A 315 kW diesel draws its fuel from the top of a steel tank and returns the surplus there, up to 200 l/h through either line. Measured from the tank's floor, the 12 mm steel lid has its top at 1,260 mm; outside it a 16 mm bore hose is pushed on and clamped. Water and dirt collect on the floor and must stay there, the tank shakes on a trailer, and two lines on each of 40 machines make 80 a year.

A straight steel tube through the lid serves both lines, so suction and return can be the same piece. It is S355 tube, 16 mm outside with a 2 mm wall, sawn to 1,238 mm and welded into the lid.

The outside fits the hose. The 12 mm bore passes 200 l/h at 55,600/113 = 490 mm/s, slow enough for suction.

The lower end stops 60 mm above the floor, clear of the water and dirt. For the return, the same depth lets fuel in below the surface until the tank is nearly empty, so it doesn't foam. But an open end blows the return straight down at 490 mm/s from only five bores above the floor, and stirs up the water and dirt. So a 4 mm steel disc, welded in and ground flush, plugs the lower end, and a 10 mm hole is drilled across the tube, 10 mm above that end, through both walls. Its two mouths have 157 mm² against the bore's 113, and let the fuel out sideways at 55,600/157 = 354 mm/s. The suction has the same end, so the two stay one piece. The upper end stands 38 mm above the lid, enough for the hose and one clamp. Both ends are cut square, with no bends or threads.

The pipe alone is not safe against the trailer's shaking. Held only by the lid, it hangs 1,188 mm free and sways at about 9 Hz, where a trailer shakes too. Each g puts 17 MPa into the weld at the lid, resonance multiplies that, and the weld can crack. So the tank's designer is asked for a bracket of 5 mm plate for each pipe, on the tank's long side wall, with a 16.5 mm hole that guides the pipe 100 mm above its lower end. The hole's centre lies 161 mm from the wall's inner face. With 1,088 mm between weld and guide, the pipe sways at about 45 Hz, clear of the trailer's shaking, and each g puts about 4 MPa into the weld.

The brackets are in place before the lid goes on, and both pipes are welded into the lid before it is lowered. They enter their brackets while the lid is still 100 mm up, so the fitter can see and steer them.

The part in OpenSCAD (millimetres):

```openscad
// Fuel pipe, upright as in the tank. z runs up from the pavement; the tank's floor lies at z = 1272.

$fn = 96;
eps = 0.01;

RAIL_Z = [950, 1250];
DECK_T = 12;
DECK = RAIL_Z[1] + DECK_T;
TANK_TOP = 2520;
DIP_Z = [DECK + 70, TANK_TOP + 50];
FUEL_PIPE = [16, 2];  // diameter, wall
PLUG_T = 4;
MOUTH_D = 10;
MOUTH_RISE = 10;  // the mouths' axis lies that far above the pipe's lower end

// Plugged at its lower end; a hole across it lets the fuel through sideways.
// It needs a bracket in the tank that guides it 100 above that end.
module fuel_pipe() {
    d = FUEL_PIPE[0];
    wall = FUEL_PIPE[1];
    length = DIP_Z[1] - DIP_Z[0];

    translate([0, 0, DIP_Z[0]])
        difference() {
            cylinder(d = d, h = length);
            translate([0, 0, PLUG_T])
                cylinder(d = d - 2 * wall, h = length - PLUG_T + eps);
            translate([0, 0, MOUTH_RISE])
                rotate([90, 0, 0])
                    cylinder(d = MOUTH_D, h = 2 * d, center = true);
        }
}

fuel_pipe();
```
